- Closes the rear end of a hood over a servo motor and lets the motor's plug out.
- The hood's end is 124 mm wide and 86 mm high. Datum: the middle of its lower edge.
- It has four M3 threads, 7 mm deep, at ±57 mm across and 18 and 60 mm up.
- The motor's socket points at the plate, 18 mm up on the centre line, and ends 20 mm inside it. Its straight plug passes through; allow 24 mm across.
- No load beyond handling.
- It is seen from outside and should match the dark anodised hood. Quantity: 24 a year.

This is a flat cover, so it is cut from 3 mm 6061 sheet and anodised like the hood. The outline is the hood's own 124 x 86 mm, which leaves no edge standing out.

The hole for the plug is 26 mm across, 1 mm clear all round. It cannot grow much: centred 18 mm up, it leaves 5 mm of sheet below it, and that strip keeps the lower edge in one piece. An open slot would let the plate go on after the plug, but would lose that strip.

Four 3.4 mm holes take M3 screws. An M3 x 8 passes the 3 mm sheet and holds with 5 mm of thread, which is enough for a cover and stays short of the thread's end.

CAD program (CadQuery, mm):

```python
"""Hood back."""

import cadquery as cq

CLEARANCE = {3: 3.4, 4: 4.5, 5: 5.5, 6: 6.6, 8: 9, 10: 11, 12: 13.5, 16: 17.5}
HOOD_W = 124
HOOD_H = 86
HOOD_FRONT_T = 3
HOOD_LEAD_Z = 18
HOOD_FRONT_SCREWS = [(x, y) for x in (-57, 57) for y in (18, 60)]


def make_hood_front():
    return (
        cq.Workplane("XY")
        .box(HOOD_W, HOOD_H, HOOD_FRONT_T, centered=(True, False, False))
        .faces(">Z")
        .workplane(origin=(0, 0, HOOD_FRONT_T))
        .pushPoints(HOOD_FRONT_SCREWS)
        .hole(CLEARANCE[3])
    )


result = (
    make_hood_front()
    .faces(">Z")
    .workplane(origin=(0, 0, HOOD_FRONT_T))
    .pushPoints([(0, HOOD_LEAD_Z)])
    .hole(26)  # cable way
)
```
